- Core of a floor robot's drive wheel. A soft tyre, 70 mm outside and 18 wide, is moulded directly onto it and must not creep sideways.
- 600,000 a year, two in each robot.
- Datum: wheel axis, z 0 in the middle of the tread, +z toward the suspension arm.
- Shaft: 7.4 diameter with two flats 5.8 apart at z 0.5, round and flats tapering 1° a side to its end at z -5. A 2.9 screw enters its end from the -z side.
- The inner ring of a bearing, 10.6 outside, ends at z 0.5 and takes the wheel's axial seat.
- The arm's bearing boss reaches into the wheel: 23 diameter down to z 5, 20 down to z 0.5. The arm's face is at z 10.
- Load 21 N, torque 0.5 N m at peak, 82 rpm, with hair and grit about.

With the arm's boss reaching to z 0.5, the wheel has to be a dish. Its 56 mm hollow swallows the boss and brings the tread's middle close to the bearings. The rim also covers the boss, so hair has a longer way in from the arm's side. From the other side the closed web shuts it out. Six windows in the web would save about 1.6 g, but would let hair and grit straight through to the 3 mm gap between web and boss, where hair winds onto the hub beside the bearing.

PC-ABS is tough enough for sill knocks and is injection moulded in a plain two-plate tool. The rim is 60 in diameter, which leaves 5 of tyre. A bead 0.8 high round its middle keys the tyre against side loads, and the tool parts there.

The web is 2 thick, and six ribs on the side away from the arm stiffen it. The hub's hole has the shaft's flats plus 0.1. At 0.5 N m, flats 5.5 long and about 4.6 wide see 6 × 500 / (5.5 × 4.6²) = 26 MPa at their edges. A 1.5 floor under the screw head clamps the wheel to the shaft.

The model, in FreeCAD:

```python
"""Wheel. z = 0 is the middle of the tread; the dish opens toward the arm, at +z."""

import math

import FreeCAD as App
import Part
from FreeCAD import Vector

DRAFT = 0.6
CLEAR_D = 3.2
WHEEL_W = 18
RIM_D = 60
WHEEL_DRIVE = (7.4, 5.8)
RIBS = 6


def disc(d, start, end, draft=DRAFT):
    """A disc from depth start to end; it narrows by the draft on the way, and widens if that is negative."""
    height = abs(end - start)
    base, axis = Vector(0, 0, start), Vector(0, 0, end - start)
    if not draft:
        return Part.makeCylinder(d / 2, height, base, axis)
    return Part.makeCone(d / 2, d / 2 - height * math.tan(math.radians(draft)), height, base, axis)


def block(x0, x1, y0, y1, start, end, draft=DRAFT):
    """A rectangle from depth start down to end; its four walls lean inward by the draft."""
    inset = (start - end) * math.tan(math.radians(draft))
    # the wedge tapers along its y, which is then turned to point down
    wedge = Part.makeWedge(x0, -start, y0, y0 + inset, x0 + inset,
                           x1, -end, y1, y1 - inset, x1 - inset)
    return wedge.rotated(Vector(0, 0, 0), Vector(1, 0, 0), -90)


def lathe(*corners):
    """(r, z) corners revolved about z."""
    points = [Vector(r, 0, z) for r, z in corners]
    face = Part.Face(Part.makePolygon(points + points[:1]))
    return face.revolve(Vector(0, 0, 0), Vector(0, 0, 1), 360)


def wheel_rim():
    half = WHEEL_W / 2
    r = RIM_D / 2
    return lathe((0, -half), (r - 0.2, -half), (r, -1.5), (r + 0.8, -1), (r + 0.8, 1), (r, 1.5), (r - 0.2, half), (0, half))


half, web = WHEEL_W / 2, (-4.5, -2.5)
wheel = wheel_rim()
wheel = wheel.cut(disc(RIM_D - 4, half, web[1]))
wheel = wheel.cut(disc(RIM_D - 4, -half, web[0]))  # the web stays closed, to keep hair from the bearing

rib = block(5, RIM_D / 2 - 1, -0.8, 0.8, web[0], -half + 1.5)
ribs = [rib.rotated(Vector(0, 0, 0), Vector(0, 0, 1), 360 * (k + 0.5) / RIBS) for k in range(RIBS)]
hubs = [disc(12, web[0], -6.5, 0), disc(10.6, 0.5, web[1], -DRAFT)]
wheel = wheel.multiFuse(ribs + hubs).removeSplitter()

d, across = [size + 0.1 for size in WHEEL_DRIVE]
flats = block(-across / 2, across / 2, -(d + 1) / 2, (d + 1) / 2, 0.5, -5, 1)
wheel = wheel.cut(disc(d, 0.5, -5, 1).common(flats))
wheel = wheel.cut(disc(CLEAR_D, -5, -6.5, 0))

result = wheel.removeSplitter()
Part.show(result)
```
